- What it does: closes the front of a press frame over a ball screw, a belt and grease nipples. It comes off for greasing.
- Datum: swivel axis, z = 0 on the frame's underside, x to the front.
- Frame: two side plates, 190 over their outer faces. Their front edge runs through (x 55, z 458), (123, 390), (123, 30) and (93, 0), then back along the underside.
- Threads, all at y = ±66: M6 on the sloping edge at (90, 423), and on the front at z = 345 and 96; M5 in the underside at x = 52.
- A round neck of 80 leaves the underside on the axis. Another cover begins at x = -3.
- Loads: knocks and hands only.
- Indoors, some oil; visible. 40 a year.

The cover only has to follow the frame's edge and keep its shape, so it is one strip of 2 mm DC01, 190 wide, bent three times by 45°. The bends stiffen it, and the side plates' edges support it all the way, so it needs no ribs or side flanges. Laser and press brake need no special tool for 40 a year. Powder coating suits oil and handling.

The lower end runs back under the frame to x = 12. There it meets the neck, and a round notch of radius 42 leaves 2 mm of air.

Six holes of 6.6 and two of 5.5 match the threads. All screws enter square to the face that they hold, from the front or from below, so the cover comes off toward the front once they are out. The nipples are then free.

The part in OpenSCAD (millimetres):

```openscad
// Front cover.

$fn = 96;
eps = 0.01;

SHEET = 2;
BEND_R = 2;
SIDES = [-1, 1];
CLEAR_M5 = 5.5;  // ISO 273
CLEAR_M6 = 6.6;

// The point that lies so far along a heading, and so far to its left.
function step(point, angle, along, left = 0) =
    point + along * [cos(angle), sin(angle)] + left * [-sin(angle), cos(angle)];

function heading(a, b) = atan2(b[1] - a[1], b[0] - a[0]);

NECK_D = 80;
BODY_Z = 672;
BODY_TOP = 1130;
BODY_W = 190;
FRONT_X = 123;
TOP_BEVEL = 68;
CHIN = 30;
FRONT_LINE = [
    [FRONT_X - TOP_BEVEL, BODY_TOP],
    [FRONT_X, BODY_TOP - TOP_BEVEL],
    [FRONT_X, BODY_Z + CHIN],
    [FRONT_X - CHIN, BODY_Z]
];

COVER_Y = 66;
// where the frame's cross bars take cover screws, and the outward normal there
BARS = [
    [step(FRONT_LINE[0], -45, 50), 45],
    [[FRONT_X, 1017], 0],
    [[FRONT_X, 768], 0]
];
CHIN_END = 12;
NECK_GAP = 2;
CHIN_SCREW_X = 52;

// The arc of a right-hand bend at corner b, at radius rad about the bend's centre.
function bend(a, b, c, r, rad) =
    let (
        before = heading(a, b),
        fold = (heading(b, c) - before + 540) % 360 - 180,
        centre = step(b, before + fold / 2, 0, -r / cos(fold / 2)),
        n = ceil($fn * abs(fold) / 360)
    )
    [for (i = [0:n]) step(centre, before + fold * i / n, 0, rad)];

// One face of the folded sheet, so far to the left of the path.
function face(path, left, r) =
    let (n = len(path))
    concat(
        [step(path[0], heading(path[0], path[1]), 0, left)],
        [for (i = [1:n - 2]) each bend(path[i - 1], path[i], path[i + 1], r, r + left)],
        [step(path[n - 1], heading(path[n - 2], path[n - 1]), 0, left)]
    );

// The section of a folded sheet that lies to the left of a path with right-hand bends.
module bent(path, t = SHEET, r = BEND_R) {
    back = face(path, t, r);
    polygon(concat(face(path, 0, r), [for (i = [len(back) - 1:-1:0]) back[i]]));
}

// A clearance hole through the sheet, from its inner face outward.
module clear_hole(d) {
    translate([0, 0, -eps])
        cylinder(d = d, h = SHEET + 2 * eps);
}

difference() {
    rotate([90, 0, 0])
        linear_extrude(BODY_W, center = true)
            bent([for (p = concat(FRONT_LINE, [[CHIN_END, BODY_Z]])) p - [0, BODY_Z]]);

    // neck
    translate([0, 0, -SHEET - eps])
        cylinder(d = NECK_D + 2 * NECK_GAP, h = SHEET + 2 * eps, $fn = 192);

    // front screws
    for (bar = BARS, s = SIDES)
        translate([bar[0][0], s * COVER_Y, bar[0][1] - BODY_Z])
            rotate([0, 90 - bar[1], 0])
                clear_hole(CLEAR_M6);

    // chin screws
    for (s = SIDES)
        translate([CHIN_SCREW_X, s * COVER_Y, -SHEET])
            clear_hole(CLEAR_M5);
}
```
